Couples a robot's forearm to the reducer that rolls it. Lengths run forward from the reducer's output face.

- Output: 104 mm in diameter, eight M8 threads on a 70 mm circle, and a sliding 6 mm pin hole at 35 mm radius, midway between two threads. The reducer's case begins 5 mm behind the face.
- Forearm: its face is at 19 mm, with an 88 mm bore, twelve M5 screws on a 128 mm circle reaching 10 mm past that face, and a sliding 6 mm pin hole at 64 mm radius, midway between two screws and on the same side as the output's.
- A fixed 8 mm stop pin at 64 mm radius ends 2 mm ahead of the output face. At mid-travel, looking forward, it stands a quarter turn clockwise from the two pin holes. Travel is ±170°, with the stop just beyond.
- A rubber X-ring for a 140 mm track sits at 6 mm, in a ring bored 140.5 mm.
- A glued cable sleeve, 34 mm in diameter, passes through the centre.
- 190 N m of torque and up to 555 N m of bending.
- Splash and dust.
- 300 a year.

The piece is a disc with every fit on one axis, so it is turned from 6061-T6. Hard anodising, 30 µm thick, gives the 140 mm rim a surface that the X-ring can run on.

The back takes the output in a bore of 104 mm, 3 mm deep; the front has an 88 mm spigot for the forearm. Eight M8 screws clamp 12 mm of metal, with their heads sunk. At 12 kN each, which keeps the pressure under the heads below 180 MPa, and a friction of 0.1 they hold 336 N m. Bending adds about 1.4 kN to the worst M5 screw.

The stop groove, 9 mm wide and 6 mm deep, runs ±171.5° round the back, so the pin meets its end at about 172°. It lies right behind the M5 threads. That sets the 22 mm thickness: groove, 12 mm of thread and the drill's run-out leave about 1.6 mm between them.

Both diamond pins are pressed 10 mm deep into the hub on the bench, so no press force crosses the reducer's bearing.

The part in FreeCAD (millimetres):

```python
"""Forearm hub. z runs forward from its rear face, which lies 3 mm behind the reducer's output face."""

import math
import FreeCAD as App
import Part
from FreeCAD import Vector

FIT = 0.04
LEAD_IN = 0.5
DRILL_POINT = 140
PITCH = {3: 0.5, 4: 0.7, 5: 0.8, 6: 1, 8: 1.25, 10: 1.5, 12: 1.75}
TAP_DRILL = {3: 2.5, 4: 3.3, 5: 4.2, 6: 5, 8: 6.8, 10: 8.5, 12: 10.2}
CLEARANCE = {3: 3.4, 4: 4.5, 5: 5.5, 6: 6.6, 8: 9, 10: 11}
COUNTERBORE = {3: 6, 4: 7.5, 5: 10, 6: 11, 8: 14, 10: 17.5}
DOWEL = (6, 16, 10)


def polar(r, degrees):
    return Vector(r * math.cos(math.radians(degrees)), r * math.sin(math.radians(degrees)), 0)


def ring(d, count, start=0):
    return [polar(d / 2, start + 360 * k / count) for k in range(count)]


def up(z):
    return App.Placement(Vector(0, 0, z), App.Rotation())


def down(z):
    return App.Placement(Vector(0, 0, z), App.Rotation(Vector(1, 0, 0), 180))


J4_OUTPUT = 104  # size 32
J4_OUTPUT_SPOTS = ring(70, 8, 22.5)
J4_OUTPUT_SCREW = 8
J4_OUTPUT_GRIP = 12
J4_PIN = Vector(35, 0, 0)
J4_OUTPUT_X = -187
J4_STOP_R = 64
J4_GROOVE = (171.5, 9, 6)
HUB_X = -184
HUB_THICK = 22
HUB_SPIGOT = 88
COLLAR_SPOTS = ring(128, 12, 15)
COLLAR_SCREW = 5
COLLAR_LENGTH = 25
COLLAR_GRIP = 15
COLLAR_PIN = polar(128 / 2, 0)
HUB_D = 140
SLEEVE = 34


def arc_slot(r, middle, half, wide):
    """A round-ended slot along radius r, whose end centres lie half degrees to each side of middle."""
    edges = []
    for way in (1, -1):
        end = middle + way * half
        edges.append(Part.Arc(*[polar(r + way * wide / 2, middle + k * half) for k in (-1, 0, 1)]).toShape())
        edges.append(Part.Arc(polar(r - wide / 2, end), polar(r, end) + polar(wide / 2, end + way * 90), polar(r + wide / 2, end)).toShape())
    return Part.Face(Part.Wire(Part.sortEdges(edges)[0]))


def turn(profile):
    """Revolves (radius, z) points about z."""
    points = [Vector(r, 0, z) for r, z in profile]
    section = Part.Face(Part.makePolygon(points + points[:1]))
    return section.revolve(Vector(0, 0, 0), Vector(0, 0, 1), 360)


def spigot(d, root, tip, play=FIT):
    """The line of a spigot for a bore of diameter d, from its root to its tip."""
    r = (d - play) / 2
    return [(r, root), (r, tip - math.copysign(LEAD_IN, tip - root)), (r - LEAD_IN, tip)]


def closed(line):
    """The half section of a round piece with that outer line."""
    return [(0, line[0][1]), *line, (0, line[-1][1])]


def seat(steps):
    """The wall of a stepped bore as (radius, depth) points, from the mouth down.
    steps: (diameter, depth) from the widest step down, each with a lead-in."""
    points, top = [], 0
    for d, depth in steps:
        points += [(d / 2 + LEAD_IN, top), (d / 2, top + LEAD_IN), (d / 2, depth)]
        top = depth
    return points


def drill(face, spots, d, depth, kind="drill", head=0, sink=0):
    """A pattern of holes that go into face. kind: drill (through), or tap or ream (blind); sink: the depth of a counterbore of diameter head."""
    r = d / 2
    if kind == "drill":
        profile = [(0, 0), (head / 2, 0), (head / 2, -sink), (r, -sink), (r, -depth), (0, -depth)]
    else:
        core = (TAP_DRILL[d] if kind == "tap" else d - 0.2) / 2
        # How deep the drill cuts its full diameter.
        drilled = depth + (2 * PITCH[d] if kind == "tap" else 1)
        profile = [(0, 0), (r, 0), (r, -depth), (core, -depth), (core, -drilled),
                   (0, -drilled - core / math.tan(math.radians(DRILL_POINT / 2)))]
    tool = turn(profile)
    return [tool.translated(spot).transformed(face.toMatrix()) for spot in spots]


HUB_FLOOR = HUB_X - J4_OUTPUT_X
HUB_SEAT = seat([(J4_OUTPUT, HUB_FLOOR), (SLEEVE, HUB_THICK + 4)])
HUB_RIM = HUB_D / 2
HUB_LINE = [(HUB_RIM - LEAD_IN, 0), (HUB_RIM, 2), (HUB_RIM, HUB_THICK - 1), (HUB_RIM - 1, HUB_THICK), *spigot(HUB_SPIGOT, HUB_THICK, HUB_THICK + 4, 2 * FIT)]

hub = turn(closed(HUB_LINE))
hub = hub.cut(turn(closed(HUB_SEAT)))
hub = hub.cut(arc_slot(J4_STOP_R, 90, *J4_GROOVE[:2]).extrude(Vector(0, 0, J4_GROOVE[2])))

output_depth = HUB_THICK + 4 - HUB_FLOOR
holes = drill(up(HUB_THICK + 4), J4_OUTPUT_SPOTS, CLEARANCE[J4_OUTPUT_SCREW], output_depth,
              head=COUNTERBORE[J4_OUTPUT_SCREW], sink=output_depth - J4_OUTPUT_GRIP)
holes += drill(down(HUB_FLOOR), [J4_PIN], DOWEL[0], DOWEL[2], "ream")
holes += drill(up(HUB_THICK), COLLAR_SPOTS, COLLAR_SCREW,
               math.ceil(COLLAR_LENGTH - COLLAR_GRIP + 1.5 * PITCH[COLLAR_SCREW]), "tap")
holes += drill(up(HUB_THICK), [COLLAR_PIN], DOWEL[0], DOWEL[2], "ream")

result = hub.cut(holes)
Part.show(result)
```
